The shaft in question carries drive from a floor robot's gearbox down to a mitre gear in its swivelling wheel carrier, with up to 92 mN m if the motor stalls. With heights from the gearbox's underside, the mitre gear's hub lies from −11.8 to −6.7 mm and the output gear's from 2.3 to 11.8 mm, both bored 1.97 mm for pressing on; between them the shaft turns in 3.4 mm bores of the carrier (−6.5 to −0.3 mm) and the gearbox (0 to 2.1 mm), and above them in a 2.2 mm bore from 12.0 to 18.4 mm. All bores are greased plastic, hair and dust can reach the lower end, and the yearly need is 200,000.

Wear sets the material here, not torque. In a 2 mm end, 92 mN m gives 16 × 92/(π × 2³) = 59 MPa of shear, which even plain low-carbon wire would carry, as it yields in shear only above 100 MPa. But dust that reaches the lower bores beds itself in the plastic and grinds the journal, so the shaft is made of hardened 23MnB4. The blank is cropped from wire and cold-headed, because turning each one would waste material and time at this volume.

The middle 9 mm stays 3.2 mm thick, from −6.7 to 2.3 mm. It is the journal for both the carrier and the gearbox, and its two shoulders are the stops for the pressed gears. Neither gear can be pushed too far and pinch the carrier or rub on the gearbox.

Both ends are 2 mm across and are knurled under the gears. The upper one runs on past its gear into the top bearing. The overall length is 30 mm, which ends flush with the mitre gear's hub and 0.2 mm below the top of the bearing. Both ends have 0.3 mm chamfers.

The part in FreeCAD (millimetres):

```python
"""Main shaft, drawn upright from its lower end at z = 0, which lies 11.8 mm below the gearbox's underside.

The constants ending in _Z are heights above the floor, with the gearbox's underside at 26.
The knurls under the gears are not drawn here, and must be called for on the drawing.
"""

import FreeCAD as App
import Part
from FreeCAD import Vector

LEAD = 0.3  # lead-in chamfers
SHAFT_D = 2.0
JOURNAL_D = 3.2
WHEEL_D = 22
AXLE_Z = WHEEL_D / 2
BEVEL_BACK = 8.3
HUB_Z = (28.3, 37.8)  # gear hubs between their bearings
MAIN_SHAFT_Z = (14.2, 44.2)


def turned(profile):
    """A profile of (radius, z) revolved about z."""
    points = [Vector(r, 0, z) for r, z in profile]
    face = Part.Face(Part.makePolygon(points + points[:1]))
    return face.revolve(Vector(0, 0, 0), Vector(0, 0, 1), 360)


def shaft_profile(d, ends, thick=()):
    """A shaft between its chamfered ends, drawn from z = 0; thick: where its journal or collar begins and ends."""
    r, length = d / 2, ends[1] - ends[0]
    steps = [(radius, z - ends[0]) for z, radii in zip(thick, ((r, JOURNAL_D / 2), (JOURNAL_D / 2, r))) for radius in radii]
    return [(0, 0), (r - LEAD, 0), (r, LEAD), *steps, (r, length - LEAD), (r - LEAD, length), (0, length)]


MAIN_SHAFT = shaft_profile(SHAFT_D, MAIN_SHAFT_Z, (AXLE_Z + BEVEL_BACK, HUB_Z[0]))  # shoulders for the mitre gear and the output gear


def make_main_shaft():
    return turned(MAIN_SHAFT)


result = make_main_shaft()
Part.show(result)
```
